Design the lower half of the liquid-nitrogen vessel in a microscope's cold trap: it holds liquid at -196 °C and air pressure inside, with vacuum all round it. Heights count from the underside of the flask: the upper half, 94 mm outside and 92 mm inside, meets it edge to edge at 90 mm; an 8 mm copper rod enters through its side, square to the axis, at 51 mm and must be joined leak-tight; the warm jacket has a bore of 109 mm and its floor lies at 3 mm, and neither may be touched. One hundred are needed a year.

A seamless cup suits a vessel that must hold vacuum outside and cold liquid inside. I spin it from 304L sheet, which stays tough at -196 °C, conducts little heat and welds well; spinning needs only a former, which 100 cups a year can repay.

The cup is 94 mm outside with a 1 mm wall, so its rim matches the upper half for a butt weld. It leaves 7.5 mm of vacuum to the jacket all round. Its underside is at 23 mm, 20 mm above the warm floor.

The flat bottom is the weak place. Inside the 7 mm corner radius it is about 40 mm in radius, so one bar gives roughly 0.75 × 0.1 × 40² = 120 MPa, and it bulges about 0.2 mm. The side wall sees only about 5 MPa. The hole for the copper rod lies at 51 mm. It is drilled 8.1 mm, for 0.05 mm all round: at 8 mm, the rod's own size, it would leave no gap for silver solder to run in and seal.

The model, in FreeCAD:

```python
"""Vessel bottom."""

import FreeCAD as App
import Part
from FreeCAD import Vector

X = Vector(1, 0, 0)

TRAP_Z = 980
FLASK_Z = (929, 1112)


def rounded_cylinder(r, z0, z1, fillet):
    """An upright cylinder with its bottom edge rounded."""
    body = Part.makeCylinder(r, z1 - z0, Vector(0, 0, z0))
    rim = [e for e in body.Edges if abs(e.CenterOfMass.z - z0) < 1e-4]
    return body.makeFillet(fillet, rim)


FLASK_SIDE = Vector(0, 0, TRAP_Z - FLASK_Z[0])
VESSEL_SEAM = 90

bottom = rounded_cylinder(47, 23, VESSEL_SEAM, 7)
bottom = bottom.cut(rounded_cylinder(46, 24, VESSEL_SEAM, 6))
bottom = bottom.cut(Part.makeCylinder(8.1 / 2, 50, FLASK_SIDE, X))  # 0.05 all round the copper rod, for silver solder

result = bottom
Part.show(result)
```
